A coil and a push button both have to close the breaker. Both act on one rocker, which moves a link. Make it for 3,000 breakers a year, one in each.

It turns freely by 20 degrees on a shaft of 9.9. Places are back/up from that shaft's axis, then the distance to the right of the mechanism's middle.

- Coil: a pin of diameter 4 at 19 comes down at -16. At rest its tip stands 4.1 above the axis. Stroke 6, force up to 30 N.
- Button: a stem of diameter 3.4 at 25 pushes back, 14.5 below the axis. At rest its tip is 2.3 behind it. Stroke 5.
- Link: 3 thick, from 10.5 to 13.5, on a pin of 5.95 at -16/-30. The pin grips 14.5, link included.
- Along the shaft there is room from 16.3 to 23.2. A pawl moves beyond 27.

Dust, 40 °C, little grease.

Coil, button and link meet the rocker at three different depths. In sheet metal that would mean bends and added bosses, so I mould it in one piece from glass-filled polyamide, which also runs on the shaft with little grease.

The base is a plate 4.5 thick. Its arm reaches forward under the coil's pin. The arm is 6 high, and 30 N acting 7 outside the hub give 210 / 27 = 8 MPa, which is low for this plastic.

For the button, a rib stands out sideways to 26.5, half a millimetre short of the pawl. At 14.5 below the axis, 5 of stroke turn it by about 20 degrees, as the coil does with 6 at an arm of 16.

Bosses on both sides of the plate guide the link's pin over 11.5, so the link can tilt only by its play: 0.15 to 0.35 in the tapered bore lets the pin lean by 0.25 / 11.5, which is 1.2 degrees. The hub is 6.6 long for the same reason; its play of 0.23 to 0.35 allows 0.29 / 6.6, which is 2.5 degrees at most. For the rib that is too much: its foot lies 22 from the axis and can swing 22 x 0.044 = 1.0 sideways, with 0.1 of end play on top, so as drawn it can strike the pawl. It must end at 25.8 (ROCKER_RIB 9.3 instead of 10), which leaves 1.2 to the pawl and still reaches 0.8 past the middle of the button's stem. All features draw along the shaft, and the bores taper by half a degree, so the mould needs no slides.

CAD program (FreeCAD, mm):

```python
"""Closing rocker. Free on the closing shaft; x = 0 is the left face of its plate, 16.5 to the right of the mechanism's middle. The closing plunger presses its arm, the close button its rib, and it carries the closing link."""

from math import acos, atan2, cos, degrees, dist, radians, sin, tan
import FreeCAD as App
import Part
from FreeCAD import Vector

DRAFT = 0.5
PLATE_T = 3
PAWL_AT = (45, 185)
MOON_AT = (36, 259)
LINK_X = 5.25
LEAF_T = 4
CRANK_PAIR = 2 * LINK_X + LEAF_T
MOON_D = 10
MOON_TURN = 20
ROCKER_R, ROCKER_X, ROCKER_T, ROCKER_HUB, ROCKER_RIB = 9, 16.5, 4.5, 6.6, 10  # its hub's radius, its left face, and widths from there
CLOSING_LINK_X = 12
CLOSING_LINK_AT = (20, 229)


def turn(p, angle, about=(0, 0)):
    u, v, a = p[0] - about[0], p[1] - about[1], radians(angle)
    return about[0] + u * cos(a) - v * sin(a), about[1] + u * sin(a) + v * cos(a)


def polar(radius, angle, about=(0, 0)):
    return about[0] + radius * cos(radians(angle)), about[1] + radius * sin(radians(angle))


def minus(p, q):
    return p[0] - q[0], p[1] - q[1]


def bearing(p, q):
    return degrees(atan2(q[1] - p[1], q[0] - p[0])) % 360


def normal(a, b):
    """The direction square to the line that touches circles a and b (u, v, radius) on its way from a to b."""
    return bearing(a, b) - degrees(acos((a[2] - b[2]) / dist(a[:2], b[:2])))


def disc(d, start, end, draft, at=(0, 0)):
    """A round pad along x from start to end; draft narrows it on the way."""
    length = abs(end - start)
    along = Vector(1 if end > start else -1, 0, 0)
    return Part.makeCone(d / 2, d / 2 - length * tan(radians(draft)), length, Vector(start, *at), along)


def belt(circles, start, end, draft):
    """A pad along x from start to end, round circles (y, z, radius), which are given anticlockwise; draft narrows it on the way.
    A circle of radius 0 is a sharp inner corner, from which the draft opens a cone."""
    inset = (end - start) * tan(radians(draft))
    normals = [normal(a, b) for a, b in zip(circles, [*circles[1:], circles[0]])]
    faces, corners = [], []
    for c, a, b in zip(circles, [normals[-1], *normals], normals):
        sweep = (b - a + 180) % 360 - 180
        low, high = [
            [Vector(x, *polar(r, a + part * sweep, c)) for part in (0, 0.5, 1)]
            for x, r in ((start, c[2]), (end, c[2] - inset))
        ]
        corners.append((low, high))
        slant = Part.LineSegment(low[0], high[0]).toShape()
        faces.append(slant.revolve(Vector(start, c[0], c[1]), Vector(1, 0, 0), sweep))

    rims = [], []
    for here, after in zip(corners, [*corners[1:], corners[0]]):
        for rim, arc, following in zip(rims, here, after):
            if (arc[2] - arc[0]).Length > 1e-6:
                rim.append(Part.Arc(*arc).toShape())
            rim.append(Part.LineSegment(arc[2], following[0]).toShape())
        (low, high), (next_low, next_high) = here, after
        faces.append(Part.Face(Part.makePolygon([low[2], next_low[0], next_high[0], high[2], low[2]])))
    faces += [Part.Face(Part.Wire(rim)) for rim in rims]

    shell = Part.makeShell(faces)
    shell.sewShape()
    return Part.Solid(shell)


MOON_ANGLE = bearing(PAWL_AT, MOON_AT) - 90 - MOON_TURN  # the slope of arm and rib at rest
PADDLE_LEG = (5.5, -22)

pin, (face, foot) = minus(CLOSING_LINK_AT, MOON_AT), PADDLE_LEG
link_side = CLOSING_LINK_X + PLATE_T / 2 - ROCKER_X


def tilted(u, v, r=0):
    return (*turn((u, v), MOON_ANGLE), r)


# The arm leaves the body's straight side at two sharp inner corners
hub_round, pin_round = (0, 0, ROCKER_R), (*pin, 6.5)
side = radians(normal(hub_round, pin_round) - MOON_ANGLE)
upper, lower = [tilted((ROCKER_R - v * sin(side)) / cos(side), v) for v in (0, -6)]

body = belt(
    [
        hub_round,
        upper,
        tilted(-21, -1, 1),
        tilted(-21, -5, 1),
        lower,
        pin_round,
        tilted(face + 1, foot + 1, 4),
    ],
    0, ROCKER_T, 1,
)
hub = disc(16, ROCKER_T, ROCKER_HUB, 1)

r = 0.8
rib = belt(
    [
        tilted(face + r, foot + 1 + r, r),
        tilted(face + 3 - r, foot + 1 + r, r),
        tilted(face + 3 - r, -9 - r, r),
        tilted(face + r, -9 - r, r),
    ],
    ROCKER_T, ROCKER_RIB, DRAFT,
)
bosses = [
    disc(11.5, start, end, 1, pin)
    for start, end in ((0, link_side), (ROCKER_T, link_side - PLATE_T + CRANK_PAIR))
]
piece = body.multiFuse([hub, rib, *bosses])

for d, at in ((MOON_D + 0.3, (0, 0)), (6.3, pin)):
    piece = piece.cut(disc(d, link_side, ROCKER_RIB, DRAFT, at))

result = piece.removeSplitter()
Part.show(result)
```
